- It holds the motor's stator and front rotor bearing in a robot joint, true to the gear ahead of them, and leads their heat to the housing.
- Datum: the housing's front face, z toward the rear, 0° toward the harness.
- Stator: 76 mm across, z = 71 to 97, windings 5 mm longer at each end; glued.
- Bearing: 30 x 42 x 7, front face at z = 59, pushed forward by a 40 N spring.
- Gear: screw heads end at z = 60. A skirt of 85.4 mm bore, ending at z = 66.5, surrounds the front; grease must not pass, and the two must not touch.
- Housing: bore 92 H6 up to a face at z = 86, then 110 mm; four M4 on a 100 mm circle, first at 65°.
- Rear: an end shield with a 76 mm pilot seats at z = 105, held by six M3 on an 84 mm circle, at 60°, 90°, 180°, 210°, 300° and 330°.
- A heat bracket stands on the rear of the housing flange, with two M2.5 at radius 50.3, at 198° and 230°.
- The harness passes at 0°, through a way 22 mm wide in the housing; motor leads at 274°.
- Motor torque: about 3 N m.

The torque is small; concentricity and heat decide this part. It is a cup turned from 6061-T6, which conducts well and lets stator bore, bearing seat and pilot be cut true to each other.

The 92 mm pilot sits in the same housing bore as the gear. A 5 mm flange behind it takes the four M4 and gives heat a broad way into the housing. Its rear face also has the bracket's two threads.

The cup's front wall, z = 61 to 65, clears the gear's screw heads by 1 mm and the winding by 1 mm. A short nose carries the bearing, and a 1.5 mm lip stops it against the spring.

A groove in the 84.8 mm body squeezes the 1.5 mm O-ring to 1.2 in the gear's skirt. The metal faces stay 0.3 mm apart.

Round the stator the wall is 4.4 mm. It thickens to 7.5 at the rear, where the six M3 threads need it. A 22 mm notch lets the harness by without opening the stator's bore, and a 14 mm slot in the rear rim lets the motor leads in.

The model, in CadQuery:

```python
"""Large stator carrier."""

import math
import cadquery as cq

PITCH = {2: 0.4, 2.5: 0.45, 3: 0.5, 4: 0.7, 5: 0.8, 6: 1, 8: 1.25}  # ISO 261, coarse
CLEARANCE = {2: 2.4, 2.5: 2.9, 3: 3.4, 4: 4.5, 5: 5.5, 6: 6.6, 8: 9}  # ISO 273, medium
PLAY = 0.02  # on the diameter of the bearing's seat
GEAR_PLAY = 0.005  # off the radius of the pilots that centre the strain wave gear, h6 in H6
LEAD_IN = 0.5

radius = 60
wall = 5
ledge_r = 46  # one bore centres torque ring and stator carrier
rear_ledge = (76, 86)
ledge_pcd = 100
carrier_screw = (4, 12, 4)  # thread, length, count
carrier_screw_start = 65
cable_way = 22
spline_z = 46
spline = 10
spline_r = 42.5
spline_screw = (4, 16, 16)
front_bearing = (30, 42, 7)  # 6806
front_bearing_z = 59
stator_r = 38
stator_rim = 2
stator_z = 71
stack = 26
winding = 5
carrier_wall = 4
carrier_flange = 5
pillar_r = 42

SKIRT_GAP = 0.3  # between torque ring and stator carrier
GLAND = 1.2
GLAND_WIDTH = 2.1
PILLAR_ANGLES = (60, 180, 300)
POST_ANGLES = (90, 210, 330)

bore_r = radius - wall
gear_room_top = spline_z + spline + spline_screw[0] + 1
skirt_r = spline_r + 0.2
gland_r, gland_z = skirt_r - GLAND, gear_room_top + 1.6
way_floor = stator_r + carrier_wall + 0.5
flange_top = rear_ledge[1] + carrier_flange
stack_top = stator_z + stack
carrier_top = stack_top + winding + 3

MOTOR_SOCKET = (274, 30)
BRACKET_ANGLE = sum(MOTOR_SOCKET) - 90  # square to the motor's socket, along the row of switches
BRACKET_LEG = (46, 51)
BRACKET_SCREW, BRACKET_SCREW_AT = (2.5, 12), (sum(BRACKET_LEG) / 2, 13.5)
LEAD_SLOT, SLOT_CORNER = 14, 4.5


def polar(r, angle):
    return (r * math.cos(math.radians(angle)), r * math.sin(math.radians(angle)))


def angles(count, start=0.0):
    return [start + k * 360 / count for k in range(count)]


def corners(profile):
    """Points (r, z) of a half section given as (r, z[, chamfer])."""
    full = [(*point, 0)[:3] for point in profile]
    points = []
    for before, (r, z, bevel), after in zip(full[-1:] + full, full, full[1:] + full[:1]):
        for other in (before, after) if bevel else (before,):
            share = bevel / math.dist((r, z), other[:2])
            points.append((r + (other[0] - r) * share, z + (other[1] - z) * share))
    return points


def turned(profile):
    return cq.Workplane("XZ").polyline(corners(profile)).close().revolve(360, (0, 0, 0), (0, 1, 0))


def drill(body, d, depth, z, pcd, spots):
    """Holes downwards from z, at the angles in spots."""
    holes = (
        cq.Workplane("XY", origin=(0, 0, z))
        .pushPoints([polar(pcd / 2, a) for a in spots])
        .circle(d / 2)
        .extrude(-depth)
    )
    return body.cut(holes)


def tap_run_out(d):
    """How much deeper than its thread a blind hole is drilled."""
    return round(3 * PITCH[d], 1)


bore, outside, _ = front_bearing
nose, wall_z, seat = front_bearing_z - 1.5, gear_room_top, rear_ledge[1]
body_r, pilot, flange_r, floor = skirt_r - SKIRT_GAP, ledge_r - GEAR_PLAY, bore_r - 0.25, stator_z - winding - 1
lip_r, glued_r, room_r = bore / 2 + 2.7, stator_r + 0.025, stator_r - stator_rim / 2

part = turned([
    (lip_r, nose),
    (outside / 2 + 3, nose, LEAD_IN),
    (outside / 2 + 3, wall_z),
    (body_r, wall_z, LEAD_IN),
    (body_r, seat - 4),
    (pilot, seat - 4, LEAD_IN),
    (pilot, seat),
    (flange_r, seat, 0.3),
    (flange_r, flange_top, 0.3),
    (ledge_r - 0.5, flange_top),
    (ledge_r - 0.5, carrier_top, 0.3),
    (glued_r, carrier_top, LEAD_IN),
    (glued_r, stator_z),
    (room_r, stator_z),
    (room_r, floor),
    (outside / 2 + PLAY / 2, floor, LEAD_IN),
    (outside / 2 + PLAY / 2, front_bearing_z),
    (lip_r, front_bearing_z),
])

gland = (
    cq.Workplane("XY", origin=(0, 0, gland_z))
    .circle(skirt_r)
    .circle(gland_r)
    .extrude(GLAND_WIDTH)
)
part = part.cut(gland)

part = drill(part, CLEARANCE[carrier_screw[0]], carrier_flange, flange_top, ledge_pcd,
             angles(carrier_screw[2], carrier_screw_start))
for d, depth in ((3, 8), (3 - PITCH[3], 8 + tap_run_out(3))):
    part = drill(part, d, depth, carrier_top, 2 * pillar_r, PILLAR_ANGLES + POST_ANGLES)

# In the flange, for the heat bracket
x, y = BRACKET_SCREW_AT
part = drill(part, BRACKET_SCREW[0], carrier_flange, flange_top, 2 * math.hypot(x, y),
             [BRACKET_ANGLE + math.degrees(math.atan2(side * y, x)) for side in (-1, 1)])

# Angle, width, inner end and floor of the harness notch and of the motor leads' slot
for angle, width, inner, slot_floor in (
    (0, cable_way, way_floor, rear_ledge[1] - 5),
    (MOTOR_SOCKET[0], LEAD_SLOT, stator_r - 6, stack_top + winding - 3.2),
):
    slot = (
        cq.Workplane("XY")
        .box(radius, width, carrier_top - slot_floor, centered=(False, True, False))
        .edges("|Z")
        .fillet(SLOT_CORNER)
        .translate((inner, 0, slot_floor))
        .rotate((0, 0, 0), (0, 0, 1), angle)
    )
    part = part.cut(slot)

result = part
```
